A finger lever on the deck of a gramophone turns the shaft that sets its speed. The shaft's top is 7.95 mm round with two flats 5 mm apart, and the lever rests on the step below the flats, 1.5 mm above the deck; an M3 screw with a 7 mm washer clamps it from above. Pointing away from the platter, it passes under the platter's rim, whose outer face is 67 mm from the shaft's axis and whose lower edge is 12.5 mm above the deck. The finger needs to reach it beyond the rim. A scale 1 mm thick lies on the deck from 75 to 87 mm radius. Its two screw heads, 5.5 mm across, stand at 81 mm radius, 20 degrees either side, and should stop the lever after about 15 degrees. It may get a careless 25 N push. Build rate is 400 a year.

The lever is one piece of 1 mm DC01 sheet, laser-cut, bent once and nickel-plated. Its hole follows the shaft's two flats with 0.3 mm play, so it turns the shaft without a pin or key.

The arm is 8 mm wide. Half of that plus half a screw head is 6.75 mm, which at 81 mm radius is 4.8 degrees, so it stops at 15.2. It runs 0.5 mm above the scale. At 86 mm a tab turns up 6 mm for the finger, 7.5 mm above the deck and clear of the rim's height.

The 25 N push is this part's weak point. Sideways the arm runs to a screw head only 5 mm from the tab, which takes the load; with the shaft jammed it would reach 25 × 80 / 10.7 = 187 MPa, just past yield. Pressed down, it rests on the scale. Pulled up, it bends at about 3 N. I accept that for a thin lever that bends easily in the press.

The model, in CadQuery:

```python
"""Speed lever, about the shaft's axis; z = 0 is its underside, 1.5 mm above the deck."""

import cadquery as cq

LEVER_T = 1
LEVER_L = 86
LEVER_W = 8
LEVER_TAB = 6
LEVER_FLATS = 5
BEND_R = 1


def lever_plate():
    """The flat part of the speed lever."""
    bore = cq.Sketch().circle(4.15).rect(9, LEVER_FLATS + 0.3, mode="i")
    return (
        cq.Workplane("XY")
        .circle(7)
        .extrude(LEVER_T)
        .union(
            cq.Workplane("XY").box(
                LEVER_L - BEND_R - LEVER_T, LEVER_W, LEVER_T, centered=(False, True, False)
            )
        )
        .cut(cq.Workplane("XY").placeSketch(bore).extrude(LEVER_T))
    )


bend = LEVER_R = BEND_R + LEVER_T
tab = (
    cq.Workplane("XZ")
    .moveTo(LEVER_L - 10, 0)
    .lineTo(LEVER_L - bend, 0)
    .tangentArcPoint((LEVER_L, bend), relative=False)
    .lineTo(LEVER_L, LEVER_TAB)
    .lineTo(LEVER_L - LEVER_T, LEVER_TAB)
    .lineTo(LEVER_L - LEVER_T, bend)
    .tangentArcPoint((LEVER_L - bend, LEVER_T), relative=False)
    .lineTo(LEVER_L - 10, LEVER_T)
    .close()
    .extrude(LEVER_W / 2, both=True)
)

result = lever_plate().union(tab)
```
